An overhead carriage runs on rollers inside grooves in two aluminium rails, and this piece is the running surface. Each groove is 47 mm wide and 25 mm deep with 25 mm of metal behind its floor; three equal pieces end to end cover 2,442 mm of it, and 900 pieces are needed a year. The load rollers are 40 mm in diameter and 20 mm wide, run up to 0.4 mm off the groove's midline, need about 1 mm of play in all and press on either flank with up to 5.5 kN, while a 14 mm side roller on the same axis ends 3.1 mm from the groove's floor; the room may warm or cool by 20 K.

A 40 mm roller with 18 mm of contact at 5.5 kN would press on bare aluminium with about 530 MPa and dent it. On steel it presses with about 750 MPa, which a hardened surface bears. I line the groove with drawn C45 channel, induction hardened, 47 × 24 mm and 3 mm thick. That leaves 41 mm for the roller, and the web gives the side roller its track with 0.1 mm to spare.

The channel is sawn to 813.5 mm, which leaves 0.5 mm at each joint. Four countersunk M4 screws hold it, 260 mm apart. They sit 12 mm off the midline, so the heads begin 7.5 mm out while the side roller reaches 7.4 mm. A plain web would leave the screws nothing to go through, and the channel couldn't be fastened. So the web has four 4.5 mm through holes, 130 and 390 mm to either side of the channel's middle and all 12 mm to the same side of the midline, countersunk at 90° to 9 mm on the rollers' side; they are drilled before hardening.

Between the end screws, 780 mm apart, steel and aluminium move 780 × 11 × 10⁻⁶ × 20 = 0.17 mm against each other. The 4.5 mm holes leave the shanks 0.5 mm between the end screws for that and for drilling error, though the countersunk heads must slip a little in their seats. One piece of the full run would move three times as much.

The part in CadQuery (millimetres):

```python
"""Rail track."""

import cadquery as cq

ROLLER_D = 40
RACE_H, RACE_T, ROLLER_PLAY = 24, 3, 1  # a steel channel lines each groove: its flanges bear on the bare flanks, and the side rollers run on its web
GROOVE_W = ROLLER_D + 2 * RACE_T + ROLLER_PLAY
RACE_SCREW_ASIDE = 12  # the web's screws lie beside the side rollers' path
RACE_SCREW_END = 17
RACE_GAP = 0.5
TRACK_SCREWS = 4
TRACK_PITCH = 260
TRACK_L = (TRACK_SCREWS - 1) * TRACK_PITCH + 2 * RACE_SCREW_END

# A through hole in the web for a countersunk M4 screw, sunk from the rollers' side.
d, cone = 4.5, 8.96


def race_section(plane):
    """The channel, with its back on the x axis."""
    side = [(GROOVE_W / 2, 0), (GROOVE_W / 2, RACE_H), (GROOVE_W / 2 - RACE_T, RACE_H), (GROOVE_W / 2 - RACE_T, RACE_T)]
    return plane.polyline([*side, *[(-u, v) for u, v in side[::-1]]]).close()


length = TRACK_L - RACE_GAP

result = (
    race_section(cq.Workplane("YZ").workplane(offset=-length / 2))
    .extrude(length)
    .copyWorkplane(cq.Workplane("XY", origin=(0, -RACE_SCREW_ASIDE, RACE_T)))
    .rarray(TRACK_PITCH, 1, TRACK_SCREWS, 1)
    .cskHole(d, cone, 90)
)
```
